Design the end piece of a prosthetic finger. It carries a touch sensor and is bent by a link. We need 60 a year.

Measured from its hinge axis, x toward the fingertip, z toward the palm:
- Hinge: a 2.5 mm pin in a bronze bush, 3.6 mm outside and 9.1 mm long, held in this piece. It turns 74° toward the palm.
- The section behind has a socket of 6.4 mm radius round the hinge, 9.2 mm wide, and an outside radius of 7.5 mm. Its mouth ends at x 2.4, and from z 1.0 toward the palm it slopes back at 45°.
- Link: 1.5 mm thick, with an eye of 1.8 mm radius on a fixed 2 mm pin at x 2.16, z 3.60.
- Sensor: in a round cup of 9.1 mm. Cup floor, sensor and cap are together 3.5 to 3.8 mm high, and must stand slightly proud. They face 60° from the finger's axis, toward the palm.
- Two 0.4 mm wires run from under the cup to the link's gap, and must be held against a tug.
- Up to 27 N presses on the sensor.
- The fingertip ends by x 26.

The body is round about the finger's axis, so it is turned from 6061 bar, 6.9 mm in radius with a rounded end at x 23. That lies just inside the outline of the section behind.

The nose is a ball of 6.1 mm radius milled to 9 mm wide. It leaves 0.3 mm in the socket and 0.1 mm on each side. The bush, in a reamed hole, stands out 0.05 mm at each end and runs against the socket's cheeks. A slot of 1.8 mm takes the link.

On the palm side a flat faces the required 60°. A seat of 9.2 mm, 3.3 mm deep, is sunk into it, which leaves the sensor 0.2 to 0.5 mm proud. The press of 27 N goes through the cup into the seat's floor.

A 1.6 mm hole leads from the seat's floor to the slot for the wires. An M2.5 set screw from the side, at x 7.5, clamps them there, so that a tug doesn't reach the solder joints. Its hole ends 0.6 mm past the finger's axis, 0.2 mm short of the wire hole's far wall. The screw can close the gap to that 0.2 mm, and grips both wires before it gets there. With a hole 0.4 mm shallower the gap would stay at 0.6 mm, and two 0.4 mm wires side by side would lie loose in it. The hole is bottom-tapped down to its end, with full thread to within one thread, 0.45 mm, of it. The tap's lead cuts the rest, and makes room for the screw's bevelled point, which is 0.5 mm long. Left as drilled, at 2.05 mm, that rest would stop the point about 0.2 mm short, and the wires would hardly be gripped.

The part in build123d (millimetres):

```python
"""Tip section."""

import math
from build123d import *

TIP_L = 23
TIP_R = 6.9
NOSE_R = 6.1
NOSE_W = 9
TIP_STRAIGHT = 8
TIP_END_R = 5.8
NOSE_SHOULDER = (2.8, 30)
NOSE_SLOT = (2.8, 20)
LINK_GAP = 1.8
PIN_D = 2
BUSH_D = 3.6
TIGHT = 0.02
PIN_SEAT = PIN_D - TIGHT
LEAD_IN = 0.3
TIP_PIN = (4.2, 59)
PAD_AT, PAD_TILT, SEAT_D, SEAT_DEPTH = (16.5, 3.7), 30, 9.2, 3.3
WIRE_WAY = ((1.5, -2.5), 1.6)  # where it leaves the tip's slot, and its diameter
TIP_SCREW_X = 7.5  # a set screw holds the sensor's lead in its way


def polar(r, angle):
    return Vector(r * math.cos(math.radians(angle)), r * math.sin(math.radians(angle)))


def heading(v):
    return math.degrees(math.atan2(v.Y, v.X))


UNDER = (Align.CENTER, Align.CENTER, Align.MAX)


def bore(start, way, d, depth):
    return Solid.make_cylinder(d / 2, depth, Plane(start, z_dir=way))


def hole(at, along, d, depth, **more):
    """One hole of a drilling jig: d as drawn; tap, ream or sunk (a countersink's diameter) if it is more than drilled; point if the drill's point is drawn."""
    return dict(at=tuple(at), along=tuple(along), d=d, depth=depth, **more)


def reamed(at, along, d, depth):
    """A reamed hole with a lead-in."""
    return hole(at, along, d, depth, ream=True, sunk=round(d + 2 * LEAD_IN, 1))


def drilled(holes):
    cuts = [bore(h["at"], h["along"], h["d"], h["depth"]) for h in holes]
    cuts += [Solid.make_cone(h["d"] / 2, 0, 0.3 * h["d"], Plane(h["at"], z_dir=h["along"]).offset(h["depth"])) for h in holes if "point" in h]
    return cuts + [Solid.make_cone(h["sunk"] / 2 + 1, 0.1, h["sunk"] / 2 + 0.9, Plane(h["at"], z_dir=h["along"]).offset(-1)) for h in holes if "sunk" in h]


def upright(angle):
    """A direction in the side view."""
    return Vector(polar(1, angle).X, 0, polar(1, angle).Y)


def revolved(profile):
    """A round piece about x, under a profile of lines and arcs."""
    start, end = profile[0] @ 0, profile[-1] @ 1
    corners = [end, Vector(end.X, 0), Vector(start.X, 0), start]
    with BuildPart() as piece:
        with BuildSketch():
            add(Face(Wire([*profile, *[Edge.make_line(a, b) for a, b in zip(corners, corners[1:]) if (a - b).length > 1e-6]])))
        revolve(axis=Axis.X)
    return piece.part


def round_arc(r, start, end, x=0):
    return Edge.make_three_point_arc(*[Vector(x, 0) + polar(r, a) for a in (start, (start + end) / 2, end)])


def leaning(x, lean):
    """A plane through x on the axis, leaning forward on the palm side."""
    return Plane((x, 0, 0), x_dir=upright(90 - lean), z_dir=upright(-lean))


def side_hole(x, z, d, depth=20, **more):
    return hole((x, -10, z), (0, 1, 0), d, depth, **more)


def pad(extra):
    return Plane((PAD_AT[0] + extra, 0, PAD_AT[1]), x_dir=upright(-PAD_TILT), z_dir=upright(90 - PAD_TILT))


def seat(extra):
    return pad(extra).offset(-SEAT_DEPTH)


def tip_profile(extra):
    """Straight, then a long arc that runs into the round end."""
    start, centre = TIP_STRAIGHT + extra, TIP_L + extra - TIP_END_R
    long_r = ((centre - start) ** 2 + TIP_R ** 2 - TIP_END_R ** 2) / (2 * (TIP_R - TIP_END_R))
    end = round_arc(TIP_END_R, heading(Vector(centre - start, long_r - TIP_R)), 0, centre)
    return [Edge.make_line((NOSE_SHOULDER[0], TIP_R), (start, TIP_R)), Edge.make_tangent_arc((start, TIP_R), (1, 0), end @ 0), end]


WIRE_START, SEAT_BEVEL = Vector(WIRE_WAY[0][0], 0, WIRE_WAY[0][1]), 0.7


def tip_screw_at(extra):
    run = seat(extra).origin - WIRE_START
    return WIRE_START + run * (TIP_SCREW_X - WIRE_START.X) / run.X


def tip_jig(extra):
    run, screw_at = seat(extra).origin - WIRE_START, tip_screw_at(extra)
    return [reamed((0, -NOSE_W / 2, 0), (0, 1, 0), BUSH_D, NOSE_W + 1), side_hole(polar(*TIP_PIN).X, polar(*TIP_PIN).Y, PIN_SEAT, ream=True),
            hole(WIRE_START, run.normalized(), WIRE_WAY[1], round(run.length + 1, 1)), side_hole(screw_at.X, screw_at.Z, 2.5, 10.6, tap=True)]  # the last has full thread to within one thread of its end, and the tap's lead from there on, so its screw grips both wires


extra = 0

with BuildPart() as section:
    add(revolved(tip_profile(extra)))
    split(bisect_by=leaning(*NOSE_SHOULDER))
    with BuildPart():
        Sphere(NOSE_R, rotation=(0, 90, 0))
        Box(20, NOSE_W, 20, mode=Mode.INTERSECT)
    with Locations(leaning(*NOSE_SLOT)):
        Box(20, LINK_GAP, 10, align=UNDER, mode=Mode.SUBTRACT)
    split(bisect_by=pad(extra), keep=Keep.BOTTOM)
    with BuildSketch(seat(extra)):
        Circle(SEAT_D / 2)
    extrude(amount=SEAT_DEPTH + 1, mode=Mode.SUBTRACT)
    add(Solid.make_cone(SEAT_D / 2, SEAT_D / 2 + 1.3, 1.3, pad(extra).offset(-SEAT_BEVEL)), mode=Mode.SUBTRACT)
    add(drilled(tip_jig(extra)), mode=Mode.SUBTRACT)

result = section.part
```
